The torch of a cutting carriage is raised and lowered on this bar. Measure along the bar from the holder's middle, up positive, in mm.
- Slides in a holder with a 22 mm bore, 66 long, from 96 down to 43 up; the holder clamps on it.
- Carries a toothed rack, 8 wide and 7 high, from −56 to 110. The rack's back lies 9 from the bar's axis; its M3 screws stand at −50 and 104.
- The foot is pressed into a 16 mm socket whose mouth is at −83 and which is 10.3 deep; a 3 mm pin crosses it at −88.5, parallel to the rack's face.
- Torch, arm and hose drag weigh 1.2 kg and hang 77 off the axis.
- Sparks and damp; it must go on sliding.
- 3,000 a year.

The hanging torch bends the bar with only 1.2 kg x 9.8 x 77 mm = 0.9 N m. In the 16 mm foot that is about 3 MPa, and still under 10 MPa beside the pin's hole. Strength is no issue; the groove and the threads set the wall.

I use thick mild steel tube with a 12 mm bore. The rack's groove is 2 mm deep and leaves 3 mm of wall, enough for six turns of M3 thread. In a tube with a 3 mm wall only 1 mm would remain.

The outside is ground and then chrome plated so that it slides and does not rust. Over the plating it measures 21.96 mm, 0.04 mm under the holder's bore; for plating 0.01 mm thick it is therefore ground to 21.94 mm. The foot is turned down for the press fit, to 16.03 mm, also over the plating. The shoulder that this leaves stands on the socket's mouth and fixes the height. The groove runs out at the top end.

CAD program (build123d, mm):

```python
"""Upright. Along y, its rack's groove toward z."""

import math
from dataclasses import dataclass
from build123d import *

X, Y, Z = Vector(1, 0, 0), Vector(0, 1, 0), Vector(0, 0, 1)
PLAY = 0.04  # of a running or sliding fit, off the shaft
TIGHT = 0.03  # of a press fit, on the shaft
COARSE = {2.5: 0.45, 3: 0.5, 4: 0.7, 5: 0.8, 6: 1, 8: 1.25}
CLEARANCE = {2.5: 2.9, 3: 3.4, 4: 4.5, 5: 5.5, 6: 6.6, 8: 9}


def tan(degrees):
    return math.tan(math.radians(degrees))


@dataclass(frozen=True)
class Drilled:
    """A hole from `at`, `depth` deep at its full diameter; tapped, reamed or countersunk if said."""

    at: Vector
    along: Vector
    d: float
    depth: float
    tap: float = 0
    pitch: float = 0
    tap_depth: float = 0
    reamed: bool = False
    countersink: float = 0
    flat: bool = False


def tapped(at, along, thread, length, pitch=None):
    """A tapped hole, drilled three pitches deeper than its thread."""
    pitch = pitch or COARSE[thread]
    return Drilled(Vector(at), along, round((thread - pitch + 0.001) * 10) / 10, length + 3 * pitch, thread, pitch, length)


def clear(at, along, thread, depth, countersunk=False):
    return Drilled(Vector(at), along, CLEARANCE[thread], depth, countersink=2.24 * thread * countersunk)


@dataclass(frozen=True)
class Round:
    """A turned shape about z: corners (diameter, z) from the bottom up; a third number is the radius of the arc that ends there."""

    outside: tuple
    inside: tuple = ()


def plain_bore(d, z0, z1, chamfer):
    """The corners of a bore with both mouths chamfered."""
    return ((d + 2 * chamfer, z0), (d, z0 + chamfer), (d, z1 - chamfer), (d + 2 * chamfer, z1))


CROSS_PIN = 3
FEED_M = 1
RACK_W = 8
RACK_PITCH = math.pi * FEED_M
RACK_PIN = (2, 8)
UPRIGHT_D = 22
UPRIGHT_BORE = 12
UPRIGHT_TOP = 110
HEIGHT_RACK = dict(height=7, start=-56, length=166, gaps=(-43, 97), screws=(-50, 104), thread=3, pins=())  # places along the upright
HEIGHT_RACK_FLOOR = 9
ARM_Z = -106
TEE_TOP = 23
TEE_SOCKET = 16
UPRIGHT_FOOT, UPRIGHT_PIN = ARM_Z + TEE_TOP, ARM_Z + TEE_TOP - 5.5
UPRIGHT = Round(((TEE_SOCKET - 1, UPRIGHT_FOOT - 10), (TEE_SOCKET + TIGHT, UPRIGHT_FOOT - 9.2), (TEE_SOCKET + TIGHT, UPRIGHT_FOOT), (UPRIGHT_D - PLAY, UPRIGHT_FOOT), (UPRIGHT_D - PLAY, UPRIGHT_TOP - 1), (UPRIGHT_D - 2, UPRIGHT_TOP)), plain_bore(UPRIGHT_BORE, UPRIGHT_FOOT - 10, UPRIGHT_TOP, 0.5))


def rack_holes(rack, floor, along):
    """The screws and pins of a rack whose teeth look along +z: in the rack, and in its bar."""
    places, pins, thread = [along * place for place in rack["screws"]], [along * gap * RACK_PITCH + Z * floor for gap in rack["pins"]], rack["thread"]
    in_rack = [*(clear(p + Z * (floor + rack["height"]), -Z, thread, rack["height"] + 1, True) for p in places), *(Drilled(p, Z, RACK_PIN[0], rack["height"] + 1, reamed=True) for p in pins)]
    return in_rack, [*(tapped(p + Z * floor, -Z, thread, 6.5) for p in places), *(Drilled(p, -Z, RACK_PIN[0], 4, reamed=True) for p in pins)]


def frame(at, along, across=None):
    return Plane(Vector(at), x_dir=across, z_dir=along)


def lathed(shape, plane=Plane.XY):
    """A turned shape about the plane's z."""
    inside = shape.inside or ((0, shape.outside[0][1]), (0, shape.outside[-1][1]))
    corners = [*shape.outside, *inside[::-1], shape.outside[0]]
    with BuildPart() as solid:
        with BuildSketch(Plane.XZ):
            with BuildLine():
                for (d0, z0, *_), (d1, z1, *radius) in zip(corners, corners[1:]):
                    if radius:
                        RadiusArc((d0 / 2, z0), (d1 / 2, z1), -radius[0])
                    elif math.hypot(d1 - d0, z1 - z0) > 1e-6:
                        Line((d0 / 2, z0), (d1 / 2, z1))
            make_face()
        revolve(axis=Axis.Z)
    return solid.part.moved(plane.location)


def drill(holes, where=Location()):
    """Takes the holes out of the piece that is being built."""
    cuts = []
    for hole in holes:
        mouth, lead = hole.tap or hole.d, 0 if hole.flat else 1.5
        corners = [(hole.countersink, 0), (mouth, (hole.countersink - mouth) / 2)] if hole.countersink else [(mouth, -lead)]
        if hole.tap:
            corners += [(hole.tap, hole.tap_depth), (hole.d, hole.tap_depth)]
        corners += [(hole.d, hole.depth), (0, hole.depth + (0 if hole.flat else hole.d / 2 / tan(59)))]
        cuts.append(lathed(Round(tuple(corners)), frame(hole.at, hole.along)).moved(where))
    if cuts:
        add(cuts, mode=Mode.SUBTRACT)


def key_shape(plane, width, length, height):
    with BuildPart() as solid:
        with BuildSketch(plane):
            SlotOverall(length, width)
        extrude(amount=height)
    return solid.part


def rack_seat(rack, floor):
    """The groove of a rack in a bar along y."""
    return key_shape(frame((0, rack["start"] + rack["length"] / 2, floor), Z, Y), RACK_W, rack["length"] + RACK_W, 5)


UPRIGHT_HOLE = Drilled(Vector(TEE_SOCKET / 2, UPRIGHT_PIN, 0), -X, CROSS_PIN, TEE_SOCKET + 1, reamed=True)

with BuildPart() as bar:
    add(lathed(UPRIGHT, frame((0, 0, 0), Y, X)))
    add(rack_seat(HEIGHT_RACK, HEIGHT_RACK_FLOOR), mode=Mode.SUBTRACT)
    drill([*rack_holes(HEIGHT_RACK, HEIGHT_RACK_FLOOR, Y)[1], UPRIGHT_HOLE])

result = bar.part
```
